A belt pulley's 20 mm axle drops from above into open slots, 20.3 mm wide, in two upright steel cheeks. This part stops it from lifting out or sliding endways. Just outside one cheek the axle has a neck 15 mm in diameter and 5 mm long, starting 0.5 mm inside the cheek's outer face. The cheek is 10 mm thick, reaches 32 mm above the axle's centre and at least 36 mm to either side, and can be drilled. The belts press the axle down into the slot with 0.9 kN and against one side of it with as much, so only about 120 N of stray endways force remains. It must come off for service; 40 are made a year.

Belt pull already holds the axle down, so a small flat plate across the slot is enough. Its lower edge lies 7.7 mm above the axle's centre, 0.2 mm off the 7.5 mm radius of the neck. If the axle rises it meets that edge, and if it slides its full-diameter shoulders meet the plate's faces.

The neck reaches 4.5 mm out from the cheek. A 4 mm plate leaves 0.5 mm of end play each way, so it never clamps the axle.

The plate is 66 mm long and 22.3 mm high, which keeps it within the cheek's outline. Two 6.6 mm holes at ±22 mm put M6 bolts in solid metal beside the slot. It is laser-cut from S235 and zinc plated, with 3 mm corners.

CAD program (build123d, mm):

```python
"""Keeper plate."""

from build123d import *

X = Vector(1, 0, 0)
Z = Vector(0, 0, 1)
CLEAR = {3: 3.4, 4: 4.5, 5: 5.5, 6: 6.6, 8: 9, 10: 11, 12: 13.5, 14: 15.5, 16: 17.5}
KEEPER_T, KEEPER_SCREWS = 4, [(-22, 19), (22, 19)]


def at(x=0, y=0, z=0, up=Z, right=None):
    """A place whose own z points along up. On an upright face its own y points upward."""
    return Location(Plane((x, y, z), x_dir=right or (X if abs(up.Z) > 0.5 else Z.cross(up)), z_dir=up))


def outline(*corners):
    """A sketch through corners (x, y) or (x, y, radius)."""
    with BuildSketch() as sketch:
        Polygon(*(c[:2] for c in corners), align=None)
        for x, y, radius in (c for c in corners if len(c) == 3 and c[2]):
            fillet(sketch.vertices().sort_by_distance((x, y, 0))[0], radius)
    return sketch.sketch


def panel(xs, ys, radius=0):
    return outline((xs[0], ys[0], radius), (xs[1], ys[0], radius), (xs[1], ys[1], radius), (xs[0], ys[1], radius))


def both(half):
    return (-half, half)


def prism(sketch, length, place=Location(), mode=Mode.ADD):
    extrude(place * sketch, length, dir=Plane(place).z_dir, mode=mode)


def round_bar(d, points, length, along=Z, mode=Mode.ADD):
    with Locations(*(at(*p, up=along) for p in points)):
        Cylinder(d / 2, length, align=(Align.CENTER, Align.CENTER, Align.MIN), mode=mode)


def drill(d, points, depth, along=Z):
    round_bar(d, points, depth, along, Mode.SUBTRACT)


with BuildPart() as part:
    prism(panel(both(33), (7.7, 30), 3), KEEPER_T)
    drill(CLEAR[6], KEEPER_SCREWS, KEEPER_T)

result = part.part
```
